The rear wall of an operator console carries its controller board. Please design it for 40 consoles a year. Datum: centre line x = 0 seen from inside, floor z = 0.

It fits between two side walls whose inner faces are 322 mm apart, starts on the foot at z = 30, and ends under a sloped lid with a foam seal, at z = 746.

The board, 180 x 110 mm, is centred at z = 380 and stands on six M3 press-in standoffs that need 4.2 mm holes, at x = -85, 0 and 85, z = 330 and 430. The lid's rear skirt is held from outside by two M4 screws at x = ±100, z = 738; once the lid is on, the inside is reached only through the front door's opening, which ends at z = 516. A pedal's cable enters by an M20 gland at x = -100, z = 60. Dusty workshop.

This is a flat sheet, 322 x 716 mm, in 2 mm DC01, laser cut and welded between the sides. The welds along its edges stiffen it, so it needs no folds.

The board's six holes are 4.2 mm for pressed standoffs, which leave no screw heads or gaps outside for dust to pass. Loose nuts for the lid's screws would have to be held blind, 222 mm above the door's opening, so the screws get captive threads: M4 clinch nuts in 5.4 mm holes. These sit 8 mm below the upper edge, which still leaves metal round the nut's 7.9 mm body.

Press-in parts hold only in round holes of the right size, so these eight are drilled; the laser cuts the outline and the 20.5 mm hole for the gland.

The gland sits low in one corner, well under the board, so the pedal's cable lies near the floor.

The part in build123d (millimetres):

```python
"""Console back. Seen from inside; y is the height over the floor, and z = 0 is the outer face."""

from math import cos, radians, tan
from build123d import *

SHEET = 2
GLAND_D = 20.5
GASKET_SET = 2.8
PLINTH_H = 30
DESK_W = 326
DESK_D = 224
DESK_NOSE = -200
DESK_NOSE_Z = 650
DESK_SLOPE = 18
LID_SCREWS, LID_SCREW_Z = (-100, 100), 738
DESK_GLANDS = (66, 56), (-100, 60)  # y, z on the right side; x, z on the back
CONTROL_Z = 380
CONTROL_HOLES = [(x, y) for x in (-85, 0, 85) for y in (-50, 50)]
CLINCH = {4: (5.4, 7.9, 2), 6: (8.7, 11, 4)}  # clinch nuts: hole, body, height
ADD, CUT = Mode.ADD, Mode.SUBTRACT


def holes(d, points):
    """Round holes in the open sketch."""
    with Locations(*points):
        Circle(d / 2, mode=CUT)


def window(x0, x1, y0, y1, r=0, mode=CUT):
    """A rectangle in the open sketch."""
    with Locations(((x0 + x1) / 2, (y0 + y1) / 2)):
        RectangleRounded(x1 - x0, y1 - y0, r, mode=mode) if r else Rectangle(x1 - x0, y1 - y0, mode=mode)


def desk_z(y, under=GASKET_SET):
    """The height of what lies so far under the sloped lid: the walls' edges, unless it is given."""
    return DESK_NOSE_Z + (y - DESK_NOSE) * tan(radians(DESK_SLOPE)) - (SHEET + under) / cos(radians(DESK_SLOPE))


DESK_IN = DESK_W / 2 - SHEET

with BuildPart() as p:
    with BuildSketch():
        window(-DESK_IN, DESK_IN, PLINTH_H, round(desk_z((DESK_D - SHEET) / 2)), mode=ADD)
        holes(4.2, [(x, CONTROL_Z + y) for x, y in CONTROL_HOLES])
        holes(CLINCH[4][0], [(x, LID_SCREW_Z) for x in LID_SCREWS])
        holes(GLAND_D, DESK_GLANDS[1:])
    extrude(amount=SHEET)

result = p.part
```
